- Ties the two side plates of a robot's flipper together, so that the driven outer plate carries the inner one with it.
- Datum: flipper axle, x toward the tip.
- The plates' facing sides are 39.15 mm apart. The inner plate is 36 mm wide here.
- At the axle a disc of 65.5 mm radius turns between the plates. A wheel of 72.5 mm radius turns at x 190, and can be shifted 1.5 mm toward the axle.
- Belt guides leave 46 mm free on each side of the x axis.
- Load: a drop puts about 660 N on the tip, half of it on the inner plate. As that plate turns freely on the axle, up to 700 N crosses here.
- Wet, hit by stones.
- 24 a year.

Between disc and wheel there are about 50 mm along the flipper. A single round pillar with one M4 screw at each end would hold only about 560 N by friction, less than the 700 N, so I use one solid block with two screws at each end, at x 78 and 106.

The block is 42 mm long and 20 mm wide, with 4 mm corners. That leaves 5.5 mm to the disc and 3 mm to the wheel at the end of its shift. Broad end faces matter more than strength here, because the 700 N pass from plate to plate over 39.15 mm and tilt the block with up to 27 N m. Two M4 screws at about 2.8 kN each, 10 mm from the block's long edges, hold it down up to 56 N m. Against sliding the joint holds by friction: at 0.2 the two screws give 1.1 kN against the 700 N.

The threads are 11 mm deep from both ends, and the drillings stop well short of each other in the 39.15 mm length. That length sets the gap between the plates, so both ends are milled square. 6061 bar is light, easy to tap, and takes the same anodising as aluminium plates.

The part in FreeCAD (millimetres):

```python
"""Flipper spacer."""

import FreeCAD as App
import Part
from FreeCAD import Vector

ARM_Z = 188.5
ARM_T = 6.35
PLATE_Z = 234
SPACER_SCREWS = (78, 106)
SPACER_WIDE = 20
FLIPPER_GAP = PLATE_Z - ARM_Z - ARM_T
METRIC = {2: (0.4, 2.4), 3: (0.5, 3.4), 4: (0.7, 4.5), 5: (0.8, 5.5), 6: (1, 6.6)}
UP, DOWN = Vector(0, 0, 1), Vector(0, 0, -1)


def on_face(points, z, way=UP):
    """Places on a face; way points out of the metal, as a screw's head does."""
    return [(Vector(x, y, z), way) for x, y in points]


def tapped_hole(places, size, depth):
    """A blind thread; the drill goes three pitches further."""
    core, floor = size - METRIC[size][0], depth + 3 * METRIC[size][0]
    holes = []
    for at, way in places:
        into = way * -1
        thread = Part.makeCylinder(size / 2, depth, at, into)
        drill = Part.makeCylinder(core / 2, floor - depth, at + into * depth, into)
        tip = Part.makeCone(core / 2, 0, 0.3 * core, at + into * floor, into)
        holes.append(thread.multiFuse([drill, tip]))
    return holes


SPACER_HOLES = [(x, 0) for x in SPACER_SCREWS]


def make_flipper_spacer():
    length = SPACER_SCREWS[1] - SPACER_SCREWS[0] + 14
    corner = Vector(sum(SPACER_SCREWS) / 2 - length / 2, -SPACER_WIDE / 2, 0)
    spacer = Part.makeBox(length, SPACER_WIDE, FLIPPER_GAP, corner)
    upright = [e for e in spacer.Edges if e.BoundBox.ZLength > FLIPPER_GAP / 2]
    spacer = spacer.makeFillet(4, upright)
    return spacer.cut(tapped_hole(on_face(SPACER_HOLES, FLIPPER_GAP) + on_face(SPACER_HOLES, 0, DOWN), 4, 11))


result = make_flipper_spacer()
Part.show(result)
```
